- Keeps a guide wheel pressed on a shaft's wall, so that a balance weight runs without rattling. 160 a year.
- Datum: the weight's top edge, with heights up its flat face.
- Weight: two M5 threads at -15 and -45, on one line.
- Wheel block: 30 wide and 40 high, its middle at 90, with two M5 threads 24 apart. It sits on the side toward the weight. The wheel runs beside it, its middle 23 to the side of the line of threads.
- The wall pushes the wheel back 1 mm in normal running. The wheel should press with 5 to 10 N.
- If the weight swings against the wall, the wheel is pushed back up to 9 mm, and the spring must recover.
- Room: up to 120 above the weight, and less than 8 mm between its face and the wall, screw heads included.
- Moves 2400 mm each way, all day; dry.

A plain leaf does the job, with no pivot to wear. I cut it by laser from hardened strip, 28 mm wide and 1.5 mm thick, so it needs no heat treatment afterwards.

It is 170 mm long: 60 mm lie on the weight, 70 mm are free, and the rest carries the block. Pushed back, it bends over the weight's top edge. For 1 mm of bending alone the force at the wheel is 206,000 x 7.9 / 240,000 = 6.8 N, or 0.148 mm for each N. The wheel runs 23 mm to the side of the leaf's middle, so the leaf also twists, which adds 0.015 mm for each N. That leaves 1 / 0.163 = 6.1 N, inside the range. The bending stress is 6.1 x 90 / 10.5 = 52 MPa. Pushed back 9 mm it reaches about 470 MPa, which hardened spring strip recovers from.

All four holes lie where the leaf is backed by weight or block, so none weakens the part that flexes. The corners are rounded, and the cut edges are tumbled smooth against cracks.

The model, in CadQuery:

```python
"""Blade spring. z = 0 is its lower end, 60 below the weight's top edge; y = 0 is its face on the weight."""

import cadquery as cq

BLADE = (30, 1.5, 170)
WHEEL_BLOCK = (30, 22, 40)
M5_CLEARANCE = 5.5

BLADE_FIX = [(0, z) for z in (15, 45)]  # this and the next in the blade's frame
BLOCK_FIX = [(0, BLADE[2] - WHEEL_BLOCK[2] / 2 + z) for z in (-12, 12)]

blade = (
    cq.Workplane("XZ")
    .center(0, BLADE[2] / 2)
    .rect(BLADE[0] - 2, BLADE[2])
    .extrude(BLADE[1])
    .edges("|Y")
    .fillet(3)
    .faces("<Y")
    .workplane(origin=(0, 0, 0))
    .pushPoints(BLADE_FIX + BLOCK_FIX)
    .hole(M5_CLEARANCE)
)

result = blade
```
